- Winding of a breaker's magnetic release, in series with the load: 4 A continuous.
- It must give at least 1,600 ampere-turns at the peak of 80 A rms, and no more than 900 at the peak of 40 A.
- Datum: coil axis, and the inner face of the front yoke leg (s = 0). The rear leg's inner face is at s = 17, its lower edge 6 mm under the axis with corners of R5, 12 mm wide.
- An insulating tube, Ø8.2, runs through the middle.
- First connection: a flat strip 7.6 mm under the axis, from about s = 4, reaching 5 mm to each side.
- Second connection: a flat strip 6.4 mm under the axis, from s = 20.3 to 24, reaching 5.5 mm to one side and 3.4 mm to the other.
- Loss: 0.3 W at most.
- 2,000,000 a year.

The peak of 80 A rms is 113 A, so 1,600 ampere-turns need at least 14.2 turns; the 40 A limit allows 15.9. I take 14.5. The half turn brings the two ends out on opposite sides, 4.6 mm from the axis, so the second lead passes the rear leg at its rounded corner and lands on the strip's wider side.

Enamelled copper of 0.9 mm at 1.05 mm pitch fills 16.1 of the 17 mm between the legs, with 0.15 mm between turns. With about 0.45 m of wire the resistance is 12 mΩ, or 0.19 W at 4 A.

Wire this thick holds its own shape, so it is wound on a wire former without a bobbin, at Ø8.3 inside to slip over the tube. Both leads drop straight down, turn at R1.8 and lie flat along their strips. Their ends are stripped there for joining.

CAD program (CadQuery, mm):

```python
"""Coil. z runs along its axis to the rear, from s = 0.9; x points up, and the second strip's wider side is at +y."""

from math import cos, radians, sin
import cadquery as cq


def polar(length, angle):
    return cq.Vector(length * cos(radians(angle)), length * sin(radians(angle)), 0)


TONGUE_V = 24
TONGUE_T = 1
TONGUE_TIP = 40
COIL_V = 35
COIL_R = 4.6
COIL_WIRE = 0.9
COIL_PITCH = 1.05
COIL_TURNS = 14.5
LEAD_R = 1.8
LEADS = (7.2, 7.5)
HORN_T = 1
HORN_V = 26.9
LINE_TONGUE = [(TONGUE_TIP, TONGUE_V), (26.5, TONGUE_V), (26.5, 28.1), (21.3, 28.1)]


def coils(radius, pitch, start, angle, centre=cq.Vector(0, 0, 0)):
    """Right-handed turns about z from the bearing start, as tangent arcs that are level at both ends. Gives the arcs and the two ends."""
    steps = 2 * round(angle / 90)
    rises = [0, 0.75, *range(2, steps - 1), steps - 0.75, steps]  # eased into the pitch and out of it
    points = [
        centre + polar(radius, start + angle * k / steps) + cq.Vector(0, 0, pitch * angle / 360 * rise / steps)
        for k, rise in enumerate(rises)
    ]
    way = polar(1, start + 90)
    arcs = []
    for a, b in zip(points, points[1:]):
        arcs.append(cq.Edge.makeTangentArc(a, way, b))
        way = arcs[-1].tangentAt(1)
    return arcs, (points[0], points[-1])


def lead_drops():
    """How far under the coil's axis its leads lie, on the first connection (the horn) and on the second (the line tongue)."""
    return [COIL_V - COIL_WIRE / 2 - face for face in (HORN_V + HORN_T / 2, LINE_TONGUE[-1][1] + TONGUE_T / 2)]


def lead_points(end, drop, length):
    """A lead's points from the coil outwards: its end, both ends of its bend, and its tip."""
    return [
        end,
        end + cq.Vector(LEAD_R - drop, 0, 0),
        end + cq.Vector(-drop, 0, LEAD_R),
        end + cq.Vector(-drop, 0, length),
    ]


def lead(a, b, c, d):
    """Two straight runs, a to b and c to d, joined by a bend."""
    return [cq.Edge.makeLine(a, b), cq.Edge.makeTangentArc(b, b - a, c), cq.Edge.makeLine(c, d)]


arcs, ends = coils(COIL_R, COIL_PITCH, -90, 360 * COIL_TURNS)
first, last = [lead_points(end, drop, length) for end, drop, length in zip(ends, lead_drops(), LEADS)]
path = cq.Wire.assembleEdges(lead(*reversed(first)) + arcs + lead(*last))

result = (
    cq.Workplane(cq.Plane(origin=first[-1], xDir=(1, 0, 0), normal=(0, 0, -1)))
    .circle(COIL_WIRE / 2)
    .sweep(path, transition="transformed")
)
```
